- One of four that clamp an air cylinder's barrel between its end blocks; 1,600 a year.
- Datum: the rear block's outer face, where a 6.75 mm high 5/16-24 nut seats.
- Rear block: 8.2 mm clearance hole, from 0 to 25.4 mm.
- Front block: starts at 66.7 mm. Its hole is threaded 5/16-24 for 14.2 mm and continues at 6.9 mm across to a flat floor at 82.55 mm.
- Between the blocks, the barrel's surface is 4.5 mm from this part's axis.
- Clamp load: 9.4 kN. Piston landings of 15.7 kN are shared by the four and must not open the joint.
- Only the rear end can be reached once the block is in place. The part must stay put when its nut comes off, and its end should always stand equally far out.

A steady 9.4 kN on a 5/16-24 thread's 37.4 mm² is 251 MPa, an easy load for heat-treated 42CrMo4. A landing's share, 3.9 kN, is well below the clamp load.

I cut it from drawn 7.15 mm rod. That is the thread's pitch diameter, so both threads are rolled up to 7.89 mm with no turning of the shank, which clears the barrel by 0.9 mm.

The front end has a dog point, 5.2 mm across and 4 mm long. It passes the unthreaded end of the hole and stops on the flat floor. With a length of 90.5 mm, that always leaves the rear end 1.2 mm beyond its nut.

A 1/8 in hexagon socket in the rear end drives the rod home with thread locker and holds it while the nut turns.

The part in CadQuery (millimetres):

```python
"""Tie rod. The nut's end is at z = 0."""

import math
import cadquery as cq

IN = 25.4

stroke = 1 / 2 * IN
cap_length = 1 * IN
drill_point = 140
tie_thread_d = 7.89  # class 2A major diameter, 7.73 to 7.91; the standard 2B nuts and tapped holes are drawn at the same size
tie_shank_d = 7.15  # 9/32 in rod, as the rolling blank: the class 2A pitch diameter is 7.13 to 7.22
tie_chamfer = 0.5
tie_seat_depth = 5 / 8 * IN  # to the flat floor that the rod's dog point stops on
tie_bare_thread = 3 / 8 * IN
dog_d = 13 / 64 * IN
dog_length = 5 / 32 * IN
dog_chamfer = 0.3
socket_flats = 1 / 8 * IN  # for a 1/8 in hex key
socket_depth = 1 / 8 * IN
socket_drill = 3.2
socket_drill_depth = 4
socket_mouth_d = 3.9
tie_rear_thread = 5 / 8 * IN
tie_projection = 5 / 16 * IN
piston_length = 1.125 * IN
head_x = cap_length + piston_length + stroke
tie_length = tie_projection + head_x + tie_seat_depth
tie_front_thread = tie_bare_thread + tie_seat_depth


def point_length(d):
    """Length of a drill's point."""
    return d / 2 / math.tan(math.radians(drill_point / 2))


def sink_depth(d, mouth_d):
    """How deep a 90 degree countersink meets a hole that is d across at the face."""
    return (mouth_d - d) / 2


def revolved(*points):
    """Solid of revolution about the z axis, from (radius, z) corners."""
    return cq.Workplane("XZ").polyline(points).close().revolve(360, (0, 0, 0), (0, 1, 0))


major, shank, dog = tie_thread_d / 2, tie_shank_d / 2, dog_d / 2
start, neck = tie_length - tie_front_thread, tie_length - dog_length

tie = revolved(
    (0, 0),
    # Rolled threads stand above the shank
    (major - tie_chamfer, 0),
    (major, tie_chamfer),
    (major, tie_rear_thread),
    (shank, tie_rear_thread),
    (shank, start),
    # The front one ends in a dog point, which passes the tap's lead and stops on the hole's floor
    (major, start),
    (major, neck - major + dog),
    (dog, neck),
    (dog, tie_length - dog_chamfer),
    (dog - dog_chamfer, tie_length),
    (0, tie_length),
)

# Hexagon socket, to drive the rod home and to hold it against its nut
sunk = sink_depth(socket_drill, socket_mouth_d)
drilled = revolved(
    (0, 0),
    (socket_mouth_d / 2, 0),
    (socket_drill / 2, sunk),
    (socket_drill / 2, socket_drill_depth),
    (0, socket_drill_depth + point_length(socket_drill)),
)
socket = cq.Workplane("XY").polygon(6, socket_flats / math.cos(math.pi / 6)).extrude(socket_depth)

result = tie.cut(drilled).cut(socket)
```
